In a lapping machine's drive, this wheel turns the middle one of three nested shafts at about 59 rpm, driven by a pinion of 46 teeth, module 2, 20° and 16 mm wide that turns at 69.5 rpm on a shaft 100 mm away. It sits on a 32 mm seat with low keys of 6 x 4 x 14 mm, between a circlip and a thrust washer 16 mm apart, with other wheels 8 mm above and below. A jam puts 85 N m on the pinion's shaft, hence at most 85 x 69.5/59 = 100 N m here; 120 a year run in grease at 10 to 40 °C, and at assembly each must pass another pinion of 53 mm tip radius while the two axes are 110.5 mm apart.

At module 2, centres of 100 mm take 100 teeth in all, so this wheel gets 54 and turns at 69.5 x 46/54 = 59.2 rpm. Its tip radius is 56 mm. Together with the other pinion's 53 mm that makes 109 mm, so it passes at assembly with 1.5 mm to spare.

The jam puts 100 N m / 54 mm = 1,850 N on the teeth. Over the 16 mm face, with a Lewis factor of 0.41, that is 141 MPa. I use C45, hobbed and induction hardened, with the bore ground so that the teeth run true. The teeth are cut 0.1 mm thin for backlash.

The keys are the tighter place. Each has 8 mm of straight flank standing 1.5 mm into the hub. Two opposite keys carry 3,125 N each, or 260 MPa; a single one would see 520 MPa and yield, so the bore has two keyways. The wheel is a plain disc, because the circlip and washer leave no length for a hub.

The part in build123d (millimetres):

```python
"""Sun wheel."""

from math import acos, cos, degrees, pi, radians, sin, tan
from build123d import *

UNDERCUT_W, UNDERCUT_DEPTH = 2.5, 0.3
UNDERCUT_R, UNDERCUT_ANGLE = 0.6, 15
UNDERCUT_RAMP = UNDERCUT_DEPTH / tan(radians(UNDERCUT_ANGLE))
LOW_SHOULDER = 0.8  # a lower shoulder has none
KEYS = {17: (5, 5, 3), **dict.fromkeys((18, 19, 20, 22), (6, 6, 3.5)), 25: (8, 7, 4), 32: (6, 4, 2.5), 50: (6, 4, 2.5)}
KEYWAY_R = 0.5
KEY_PLAY = 0.3
ROOT_R = 0.6
HUB_R = 1
SUN_WHEEL = 54
MODULE, FACE_W, BACKLASH = 2, 16, 0.1
PINION_BORE, PINION_LEAD, HUB_D = 22, 0.8, 34
SUN_BORE = 32
WEB_CIRCLE = (56, 6, 30)
SPINDLE_KEYS = 2
CUT = Mode.SUBTRACT
UNDER = (Align.CENTER, Align.CENTER, Align.MAX)


def polar(radius, angle):
    return radius * cos(radians(angle)), radius * sin(radians(angle))


def spots(diameter, count, first, about=(0, 0)):
    """The places on a circle of holes."""
    return [(about[0] + x, about[1] + y) for x, y in (polar(diameter / 2, first + 360 * k / count) for k in range(count))]


def level(z, up=1):
    """A face at height z that looks up, or down."""
    return Pos(0, 0, z) if up > 0 else Pos(0, 0, z) * Rot(0, 180, 0)


def outline(*points, plane=Plane.XZ):
    with BuildSketch(plane) as sketch:
        with BuildLine():
            Polyline(*points, close=True)
        make_face()
    return sketch.sketch


def stepped(start, *steps, edge=0.5, zero=0, ground=()):
    """Half section of a turned body: each step is a diameter, the height at which it ends and, on a thread or seat, its lead-in.
    Outside corners are chamfered, and the ground diameters are undercut at their shoulders."""
    points, roots, radii = [(0, start)], [], [0, *(step[0] / 2 for step in steps), 0]
    for k, (d, end, *lead) in enumerate(steps):
        r = d / 2
        for z, inward, beside in ((start, 1, radii[k]), (end, -1, radii[k + 2])):
            if d in ground and beside - r > LOW_SHOULDER:
                corner = [(r - UNDERCUT_DEPTH, z), (r - UNDERCUT_DEPTH, z + inward * (UNDERCUT_W - UNDERCUT_RAMP)), (r, z + inward * UNDERCUT_W)]
                roots.append((r - UNDERCUT_DEPTH, z - zero, 0))
            else:
                size = max(min(*lead, r - beside), 0) if lead else edge * (r - beside > 4 * edge)
                corner = [(r - size, z), (r, z + inward * size)]
            points += corner[::inward]
        start = end
    with BuildSketch(Plane.XZ) as section:
        Polygon(*dict.fromkeys((round(r, 4), z - zero) for r, z in points + [(0, start)]), align=None)
        for root in roots:
            fillet(section.vertices().sort_by_distance(root)[0], UNDERCUT_R)
    return section.sketch


def bored(start, *steps, lead=0.3, zero=0):
    """Half section of a stepped through bore, with a lead-in at both mouths."""
    points = []
    for d, end in steps:
        points += [(d / 2, start), (d / 2, end)]
        start = end
    (r0, z0), (r1, z1) = points[0], points[-1]
    if lead:
        points = [(r0 + lead, z0), (r0, z0 + lead), *points[1:-1], (r1, z1 - lead), (r1 + lead, z1)]
    return outline(*[(r, z - zero) for r, z in [(0, z0), *points, (0, z1)]])


def rounded(width, height, radius, z=0, at=(0, 0)):
    with BuildSketch(Plane.XY.offset(z)) as sketch:
        with Locations(at):
            RectangleRounded(width, height, radius)
    return sketch.sketch


def toothed(module, teeth, z=0, internal=False):
    """Involute outline, 20 degrees, with a tooth on +x; internal: the opening of a ring gear, with a gap on +x."""
    pitch, pressure, step = module * teeth / 2, radians(20), 360 / teeth
    base = pitch * cos(pressure)
    outer, inner = (pitch + 1.25 * module, pitch - module) if internal else (pitch + module, pitch - 1.25 * module)
    thickness = pi * module / 2 + (BACKLASH if internal else -BACKLASH)

    def half(r):
        roll = acos(min(base / r, 1))
        return degrees(thickness / (2 * pitch) + tan(pressure) - pressure - tan(roll) + roll)

    falling = [polar(r, half(r)) for r in (outer, pitch, inner)]
    rising = [polar(r, step - half(r)) for r in (inner, pitch, outer)]
    with BuildSketch() as sector:
        with BuildLine():
            Polyline(rising[-1], (0, 0), polar(outer, -half(outer)))
            RadiusArc(polar(outer, -half(outer)), falling[0], -outer)
            ThreePointArc(*falling)
            RadiusArc(falling[-1], rising[0], -inner)
            ThreePointArc(*rising)
        make_face()
        if not internal:
            fillet(sector.vertices().sort_by_distance((0, 0, 0))[1:3], ROOT_R)
    return Face(Wire([Location((0, 0, z), (0, 0, k * step)) * arc for k in range(teeth) for arc in sector.edges().filter_by(GeomType.CIRCLE)]))


def drill(face, points, diameter, depth):
    with Locations(face), Locations(*points):
        Cylinder(diameter / 2, depth, align=UNDER, mode=CUT)


def rim(body, diameter, z):
    """The round edge of that size at that height."""
    return [edge for edge in body.edges().filter_by(GeomType.CIRCLE) if abs(2 * edge.radius - diameter) + (edge.arc_center - (0, 0, z)).length < 0.001]


def keyway_size(shaft):
    """How far a hub's keyway reaches from the axis, and its width."""
    width, height, depth = KEYS[shaft]
    return shaft / 2 - depth + height + KEY_PLAY, width


def keyway(shaft, start, end, count=1):
    reach, width = keyway_size(shaft)
    for middle in spots(reach, count, 0):
        extrude(rounded(reach, width, KEYWAY_R, start, middle), end - start, mode=CUT)


teeth = SUN_WHEEL
bore = SUN_BORE
hub = 0
web_holes = 0
keys = SPINDLE_KEYS

with BuildPart() as gear:
    extrude(toothed(MODULE, teeth), FACE_W)
    if hub:
        revolve(stepped(0, (HUB_D, FACE_W + hub)))
        fillet(rim(gear, HUB_D, FACE_W), HUB_R)
    revolve(bored(0, (bore, FACE_W + hub), lead=PINION_LEAD if bore == PINION_BORE else 0.3), mode=CUT)
    if bore in KEYS:
        keyway(bore, 0, FACE_W + hub, keys)
    if web_holes:
        drill(level(FACE_W), spots(*WEB_CIRCLE), web_holes, FACE_W)

result = gear.part
```
